With this dial the thumb sets exposure values, rolling it either way without end against the clicks of an encoder. Heights are in mm above the circuit board, on the dial's axis: the encoder's case is 9 x 9 and 2.9 high, and its 4 mm shaft, with a flat 1.5 from the axis, ends at 9.9. The camera's cover has a round recess 21 across with its floor at 4.7, pierced by a 7 mm hole for the drive, and its deck is at 9.5; the recess is open toward the thumb. The dial is used outdoors with damp hands, must not rattle on its shaft, and 200,000 are made a year.

A damp thumb needs teeth, and a quiet dial needs a tight hub. Both come straight from the mould in acetal, with nothing to machine.

- The rim is 20.4 mm across, 0.3 mm clear of the recess all round, and its foot runs 0.4 mm above the floor. The top stands at 11.5 mm, 2 mm over the deck.
- It has 56 straight teeth, 0.45 mm deep. They rise from a plain band 1 mm high, which takes the gate at its foot and keeps the mark off the teeth.
- The D-shaped bore is 0.08 mm smaller than the shaft, so the dial is pressed on without glue or play. It grips over 6.5 mm. This stretches the hub by 0.08 / 3.92 = 2% for good, which acetal bears. ABS bears only about 1% for long: the hub could split, and the dial would then rattle. Acetal also shrinks by about 2% in the mould, as much as the whole grip, so the mould's core is cut larger to leave the bore at 3.92 mm.
- The hub is 6.4 mm thick, passes the 7 mm hole, and ends 0.5 mm above the encoder.
- Between hub and rim the dial is hollow, under a 1.6 mm top, so that it doesn't sink as it cools.

CAD program (FreeCAD, mm):

```python
"""Rear dial."""

import math
import FreeCAD as App
import Part
from FreeCAD import Vector

WALL = 1.6
TOP_Z = 69.5
HUB_GRIP = 0.08  # the bore is smaller than the shaft by this, for a press fit; acetal bears the stretch, ABS doesn't
REAR_DIAL_D = 20.4
REAR_DIAL_Z = (74.6, 81)


def sin(degrees):
    return math.sin(math.radians(degrees))


def cos(degrees):
    return math.cos(math.radians(degrees))


def tan(degrees):
    return math.tan(math.radians(degrees))


def polar(r, angle):
    return r * cos(angle), r * sin(angle)


def star(d, depth, teeth, z):
    points = [Vector(*polar(d / 2 - depth * (k % 2), 180 * k / teeth), z) for k in range(2 * teeth)]
    return Part.makePolygon(points + points[:1])


def turned(profile):
    """The profile (radius, height) revolved about z."""
    points = [Vector(x, 0, z) for x, z in profile]
    face = Part.Face(Part.makePolygon(points + points[:1]))
    return face.revolve(Vector(0, 0, 0), Vector(0, 0, 1), 360)


def post(d, start, end, draft=0):
    """A round post, d across at start, that widens toward end."""
    return turned([(0, start), (d / 2, start), (d / 2 + abs(end - start) * tan(draft), end), (0, end)])


def flatted(d, low, high):
    """A D shaft."""
    x = 0.375 * d
    y = math.sqrt((d / 2) ** 2 - x**2)
    a, b = Vector(x, -y, low), Vector(x, y, low)
    flat = Part.LineSegment(a, b).toShape()
    arc = Part.Arc(b, Vector(-d / 2, 0, low), a).toShape()
    return Part.Face(Part.Wire([flat, arc])).extrude(Vector(0, 0, high - low))


def knurled(d, depth, teeth, low, high):
    """Straight teeth that rise from a plain band."""
    bottom = star(d - 0.06, depth, teeth, low)
    top = star(d - 2 * (high - low) * tan(1.5), depth, teeth, high)
    return Part.makeLoft([bottom, top], True, True).fuse(post(d, low, low + 1))


ENCODER_CASE = 2.9

r, (low, top) = REAR_DIAL_D / 2, (z - TOP_Z for z in REAR_DIAL_Z)
result = (
    knurled(REAR_DIAL_D, 0.45, 56, low, top - 1.2)
    .fuse(turned([(0, low), (r - 0.6, low), (r - 0.7, top - 0.4), (r - 1, top), (0, top)]))
    .cut(post(REAR_DIAL_D - 4.4, top - WALL, low, draft=1.5))
    .fuse(post(6.4, ENCODER_CASE + 0.5, top - 1, draft=0.8))
    .cut(flatted(4 - HUB_GRIP, 0, top - WALL))
    .removeSplitter()
)
Part.show(result)
```
